Each road wheel of a small indoor tracked robot hangs on an upright bar that slides through two decks. Heights are from the wheel's 4-40 axle, at ride height. The lower deck's underside is 12.7 mm up; both decks are 6 mm thick, with 19.05 mm between them. Their slots are 13 x 6.3 mm. The bar travels 2 mm down and 5 mm up, and must itself stop the upward travel against the lower deck. A spring bracket, 7 mm wide and 6 mm high, enters the bar's outer face with its underside 20.7 mm up and presses down with 2.1 to 3.2 N, 8 mm outboard of the bar's middle plane. The wheel pushes up 24 mm outboard of that plane, with up to 40 N when a hand leans on the robot. We need 1800 a year.

The offset wheel tips the bar in its slots, so friction decides whether it slides. The guide is 31 mm long from the lower deck's underside to the upper deck's top. It would lock at a friction of 31 / (2 x 24) = 0.65. Greased acrylic, at about 0.1, stays far below that.

The bar is 12.7 mm wide, laser-cut from 6 mm acrylic, with 0.3 mm of play in the slots. The axle hole is drilled. Two shoulders, 2 mm proud, have their tops 7.7 mm above the axle and meet the lower deck after 5 mm of rise. Their undersides slope back into the bar.

A 7.3 x 6.3 mm window keys the bracket. At 40 N the bar bends with 960 N mm, about 17 MPa beside the axle hole. The top stands 1.5 mm above the upper deck, so it stays in its slot at full droop.

The model, in build123d:

```python
"""Slider, drawn lying flat: up on the robot is +y here, and the thickness runs along z. Origin on the road wheel's axle. The window keys the angle bracket; at full bump two shoulders meet the lower deck.
It runs in silicone grease, at a friction of 0.1: its wheel, 24 outboard of a guide 31 long, then needs 1.12 x the spring's force."""

from build123d import *

INCH = 25.4
NO4_HOLE = 3.1
STANDOFF_L = 3 / 4 * INCH
BAND = 1.2
CLEAT_H = 1
BITE = 0.4  # the soft band is drawn this far into the treads that it presses on
ROAD_D = 23.5
SHEET = 6  # set to each lot's measured thickness before cutting: the slots follow it
SLIDE_PLAY = 0.3
ENTRY = 0.5  # lead-in at the bar's top
RIDE = 12.7  # road wheel axles below the lower deck
ROAD_Z = ROAD_D / 2 - BITE + BAND + CLEAT_H
LOWER_Z = ROAD_Z + RIDE
FLOOR_Z = LOWER_Z + SHEET
UPPER_Z = FLOOR_Z + STANDOFF_L
TOP_Z = UPPER_Z + SHEET
SLIDER_W, SLIDER_FOOT, SLIDER_PROUD, SLIDER_R = 12.7, 5, 1.5, 3
DROOP, BUMP = 2, 5
STOP_W, STOP_LAND = 2, 1.5  # the slider's bump stops
BRACKET_W = 7
BRACKET_H = 6
BRACKET_Z = FLOOR_Z + DROOP

stop, reach = RIDE - BUMP, SLIDER_W / 2 + STOP_W
with BuildPart() as slider:
    with BuildSketch() as bar:
        with Locations((0, -SLIDER_FOOT)):
            Rectangle(SLIDER_W, SLIDER_FOOT + TOP_Z + SLIDER_PROUD - ROAD_Z, align=(Align.CENTER, Align.MIN))
        fillet(bar.vertices().group_by(Axis.Y)[0], SLIDER_R)
        chamfer(bar.vertices().group_by(Axis.Y)[-1], ENTRY)
        Polygon((SLIDER_W / 2, stop - STOP_LAND - STOP_W), (reach, stop - STOP_LAND), (reach, stop), (-reach, stop), (-reach, stop - STOP_LAND),
                (-SLIDER_W / 2, stop - STOP_LAND - STOP_W), align=None)
        Circle(NO4_HOLE / 2, mode=Mode.SUBTRACT)
        with Locations((0, BRACKET_Z - ROAD_Z)):
            Rectangle(BRACKET_W + SLIDE_PLAY, BRACKET_H + SLIDE_PLAY, align=(Align.CENTER, Align.MIN), mode=Mode.SUBTRACT)
    extrude(amount=SHEET)

result = slider.part
```
